Please design the front half of a chick-shaped toy's head. Datum: x across, y up from the table, z forward from the seam, mm.

The back half is an egg 70 across at y 92, crown y 151.7, with wings to x ±40.2. Its 1.4 tongue crosses the seam from y 67.3 to 142.

It meets:
- drum deck at y 66.3; 2.6 screws at (±26, 72.5), clamping at z 10.2
- back half's 2.6 screws at (±23.5, 120.5), z 10.2
- window frame, 31.2 x 37.4, corners 11.5, centred y 94.1; 2.2 screws at (±22, 96.7), z 13
- oval beak, 15.8 x 11.2 at y 121.4; 2.2 screws at x ±11.8, z 19.5
- eyes, 3.4 x 6.8 at (±10.9, 131.3)
- comb, 25.4 wide above y 144.6, with a stem 20 wide down to y 136.5, front face z 4.5; 2.2 screws at (±5.5, 140.5)

Loads: 100 N on crown, 50 N on beak, 30 N on comb. Quantity: 24,000 a year.

Every screw and insert lies along z, so the part can leave a plain two-part mould in that direction. It is an ABS injection moulding with a 2 mm wall that follows the back half's egg and wings. An 8 mm fillet blends the wings in.

Bosses grow from inside the wall to the given seats: 5.4 mm across for the 2.6 screws and 4.6 mm for the 2.2. A push on the beak pulls its two screws with 25 N each. A web runs along each of the comb's bosses and ties it to the crown, since their seats stand far from the wall.

The openings follow the inserts closely: 0.12 mm round the window frame, 0.15 mm round the beak and 0.1 mm round the eyes. A notch in the crown takes the comb with 0.2 mm at each side.

Along the seam a 1.6 mm deep rebate receives the 1.4 mm tongue, so the outer edges meet before the tongue bottoms.

CAD program (build123d, mm):

```python
"""Head front."""

import functools
import math
from build123d import *

CUT = Mode.SUBTRACT
WALL = 2.0
DRAFT = 1.0
RIB_DRAFT = 0.7
PLAY = 0.2
SMALL, LARGE = 2.2, 2.6  # tapping screws
PILOT = {SMALL: 1.8, LARGE: 2.1}
BOSS = {SMALL: 4.6, LARGE: 5.4}
HEIGHT = 166.3
DECK_Z = 66.3
EGG = [(33.8, 60), (34.3, 67), (34.9, 78), (35.2, 92), (34.8, 106), (33.1, 117),
       (30.6, 125.5), (28, 132.7), (23.7, 140), (18.9, 145), (12.5, 149), (6.5, 151), (0, 151.7)]
WING = [(9.6, 67.6), (13.3, 71.5), (15.2, 74), (16.7, 77), (17.8, 82), (18.2, 92), (17.7, 103),
        (16.7, 110.6), (15.3, 115.5), (13, 120.4), (11, 123.2), (6.5, 126.6), (0, 128)]
WING_X, WING_BLEND, LIP_H, LIP_TOP = 22, 8, 1.4, 142
WINDOW_W = 31.2
WINDOW_H = 37.4
WINDOW_R = 11.5
WINDOW_Y = 94.1
BEAK_W = 15.8
BEAK_H = 11.2
BEAK_Y = 121.4
EYE_W, EYE_H, EYE_X, EYE_Y = 3.4, 6.8, 10.9, 131.3
FACE_SCREW_X = 11.8
FACE_SCREW_Z = 19.5
COMB_W = 25.4
COMB_FRONT = 4.5
COMB_FOOT = 144.6
COMB_SCREWS = [(-5.5, 140.5), (5.5, 140.5)]
COMB_STEM_END = 136.5
NECK_SCREWS, TOP_SCREWS = [(-26, 72.5), (26, 72.5)], [(-23.5, 120.5), (23.5, 120.5)]
HEAD_SCREW_Z = 10.2
FRAME_SCREWS, FRAME_SCREW_Z = [(-22, 96.7), (22, 96.7)], 13


def slope(length, angle=DRAFT):
    return abs(length) * math.tan(math.radians(angle))


def taper(d0, z0, d1, z1):
    """A cone or cylinder about z, d0 across at z0 and d1 at z1."""
    plane = Plane((0, 0, z0), x_dir=(1, 0, 0), z_dir=(0, 0, z1 - z0))
    return Solid.make_cylinder(d0 / 2, abs(z1 - z0), plane) if d0 == d1 else Solid.make_cone(d0 / 2, d1 / 2, abs(z1 - z0), plane)


def boss(d, root, tip):
    """A drafted boss or core pin, d across at its tip."""
    return taper(d + 2 * slope(tip - root, RIB_DRAFT), root, d, tip)


def pilot(screw, mouth, floor):
    """A tapping screw's drafted pilot hole with its lead-in."""
    d, start = PILOT[screw], mouth + math.copysign(0.35, floor - mouth)
    return taper(d, start, d - 2 * slope(floor - start, RIB_DRAFT), floor).fuse(taper(d + 0.6, mouth, d, start))


def block(x0, x1, y0, y1, z0, z1):
    return Solid.make_box(x1 - x0, y1 - y0, z1 - z0, Plane((x0, y0, z0)))


def rib(x0, x1, y0, y1, root, tip, angle=RIB_DRAFT):
    """A rib or steel blade that narrows from its root."""
    ends = [Wire.make_rect(x1 - x0 - 2 * s, y1 - y0 - 2 * s, Plane(((x0 + x1) / 2, (y0 + y1) / 2, z))) for s, z in ((0, root), (slope(tip - root, angle), tip))]
    return Solid.make_loft(ends, ruled=True)


def turned(outline, inset, x=0):
    """A body of revolution about an upright axis at x, inset from its outline."""
    curve = Edge.make_spline(outline, [Vector(*outline[1]) - Vector(*outline[0]), (-1, 0, 0)])
    points = [curve @ (k / 20) + (curve % (k / 20)).rotate(Axis.Z, 90) * inset for k in range(20)] + [Vector(0, outline[-1][1] - inset)]
    with BuildPart(mode=Mode.PRIVATE) as body:
        with BuildSketch():
            with BuildLine():
                Spline(*points, tangents=[curve % 0, (-1, 0, 0)])
                Polyline(points[-1], (0, points[0].Y), points[0])
            make_face()
        revolve(axis=Axis.Y)
    return body.part.rotate(Axis.Y, 180 * (x > 0)).moved(Location((x, 0, 0)))


@functools.cache
def egg(inset):
    return turned(EGG, inset)


@functools.cache
def head_body(inset):
    """The egg with both wings."""
    with BuildPart(mode=Mode.PRIVATE) as body:
        add(egg(inset))
        add([turned(WING, inset, x) for x in (-WING_X, WING_X)])
        fillet(body.edges().filter_by(lambda e: e.bounding_box().size.Z > 5 and e.bounding_box().size.Y > 10), WING_BLEND + inset)
    return body.part


def head_lip(outer, inner, height):
    """The band along the seam that forms the back's tongue or the front's rebate"""
    with BuildPart(mode=Mode.PRIVATE) as lip:
        with BuildSketch():
            add(seam_face(outer))
            add(seam_face(inner), mode=CUT)
            with Locations((0, DECK_Z + 1)):
                Rectangle(100, LIP_TOP - DECK_Z - 1, align=(Align.CENTER, Align.MIN), mode=Mode.INTERSECT)
        extrude(amount=height, dir=(0, 0, 1))
    return lip.part


def seam_face(inset):
    return head_body(inset).intersect(Face.make_rect(200, 400))


def head_shell(side):
    with BuildPart(mode=Mode.PRIVATE) as shell:
        add(head_body(0))
        add(head_body(WALL), mode=CUT)
        add(block(-50, 50, DECK_Z, HEIGHT, min(0, 50 * side), max(0, 50 * side)), mode=Mode.INTERSECT)
    return shell.part


def on_shell(solid, places):
    """Bosses that end in the middle of the head's wall."""
    return [solid.moved(Location(place)) & egg(WALL / 2) for place in places]


def inner_z(x, y):
    """Where the inside of the egg lies in front of (x, y)."""
    return max(hit.Z for hit, _ in egg(WALL).find_intersection_points(Axis((x, y, 0), (0, 0, 1))))


def tunnel(more):
    """The window's tunnel, drafted toward the face."""
    depth = 40
    grow = 2 * slope(EGG[3][0]) + 2 * more
    with BuildPart(mode=Mode.PRIVATE) as solid:
        with BuildSketch():
            with Locations((0, WINDOW_Y)):
                RectangleRounded(WINDOW_W + grow, WINDOW_H + grow, WINDOW_R + grow / 2)
        extrude(amount=depth, taper=DRAFT)
    return solid.part


def comb_notch():
    return rib(-COMB_W / 2 - 0.2, COMB_W / 2 + 0.2, COMB_FOOT, HEIGHT, 0, COMB_FRONT + 0.1, DRAFT)


with BuildPart() as head:
    add(head_shell(1))
    add(head_lip(WALL / 2 - 0.08, WALL + 1, LIP_H + PLAY), mode=CUT)
    # Webs in front of the comb, and bosses for the back half, the window frame, the face and the comb
    add(on_shell(rib(-0.95, 0.95, COMB_STEM_END - 0.45, HEIGHT, 40, COMB_FRONT), [(x, 0) for x, _ in COMB_SCREWS]))
    for screw, tip, places in (
        (LARGE, HEAD_SCREW_Z, NECK_SCREWS + TOP_SCREWS),
        (SMALL, FRAME_SCREW_Z, FRAME_SCREWS),
        (SMALL, FACE_SCREW_Z, [(-FACE_SCREW_X, BEAK_Y), (FACE_SCREW_X, BEAK_Y)]),
        (SMALL, COMB_FRONT, COMB_SCREWS),
    ):
        add(on_shell(boss(BOSS[screw], 40, tip), places))
        for x, y in places:
            with Locations((x, y)):
                add(pilot(screw, tip, inner_z(x, y) - 0.4), mode=CUT)
    # Openings for the window, the beak, the eyes and the comb
    add(tunnel(0.12) & block(-20, 20, DECK_Z, BEAK_Y, 20, 40), mode=CUT)
    with BuildSketch(Plane.XY.offset(FACE_SCREW_Z + 1)):
        with Locations((0, BEAK_Y)):
            Ellipse(BEAK_W / 2 + 0.15, BEAK_H / 2 + 0.15)
        with Locations((-EYE_X, EYE_Y), (EYE_X, EYE_Y)):
            SlotOverall(EYE_H + 0.2, EYE_W + 0.2, rotation=90)
    extrude(amount=20, mode=CUT)
    add(comb_notch(), mode=CUT)

result = head.part
```
